- Lines the hollow last axis of a welding robot. The torch cable passes inside, the gear grease stays outside.
- Datum: the tool flange's front face. Distances run backward from it, in mm.
- Tool flange (steel): bore 34 from 3 to 40. The tube turns with it. A tool's pilot may enter 2.5 deep from the front.
- Gear on the flange: bore 34, just behind.
- Shaft seal: 32 × 45 × 7, fixed in the housing from 81 to 88. It runs on the tube.
- Housing: a 38 mm hole round the tube, ending at 93.
- Cable: 25 thick. A rubber bush sits in the tube's rear end.
- Motion: up to 56 rpm, both ways.
- The cable rubs inside.
- 400 tubes a year.

The seal wants a round, smooth track, and the tube has to be pressed home true to the flange. It is turned from 6061-T6 and anodised, which gives seal and cable a harder surface to rub on.

The front 36.5 mm is 34.07 mm across and is pressed into the flange's 34 mm bore. It ends 3.5 mm behind the face, clear of a tool's pilot. The rest is 32 mm, the seal's size, and passes the gear's bore with 1 mm all round.

The bore is 28 mm throughout. It leaves the cable 1.5 mm all round and the tube a 2 mm wall.

The tube goes in from the front, so its rear end meets the seal first. A chamfer 4 mm long and 1.4 mm deep there opens the lip without cutting it. The tube reaches 92 mm back, 4 mm past the seal.

The part in CadQuery (millimetres):

```python
"""J6 guard tube, for the robot's last axis. It lies along z, which points forward from the wrist's centre (z = 0).
The tool flange's front face, from which the brief measures backward, is at z = 215."""

import cadquery as cq

FLANGE_X = 215  # wrist centre to the tool flange
EDGE, SEAL_LEAD = 0.5, (1.4, 4)  # chamfers of turned pieces, across and along: a plain one, and one that passes a seal's lip
J6_REAR = 122
J6_FACE = 189
J6_BEARING_X = J6_FACE - 8

start, step, end = J6_REAR + 1, J6_BEARING_X - 6, FLANGE_X - 3.5
tube_r, seat_r, bore_r = 32 / 2, 34.07 / 2, 28 / 2
mouth = 0.2

outside = [
    (tube_r - SEAL_LEAD[0], start),
    (tube_r, start + SEAL_LEAD[1]),
    (tube_r, step),
    (seat_r - EDGE, step),
    (seat_r, step + EDGE),
    (seat_r, end - EDGE),
    (seat_r - EDGE, end),
]
inside = [
    (bore_r + mouth, start),
    (bore_r, start + mouth),
    (bore_r, end - EDGE),
    (bore_r + EDGE, end),
]

result = (
    cq.Workplane("XZ")
    .polyline(outside + inside[::-1])
    .close()
    .revolve(360, (0, 0, 0), (0, 1, 0))
)
```
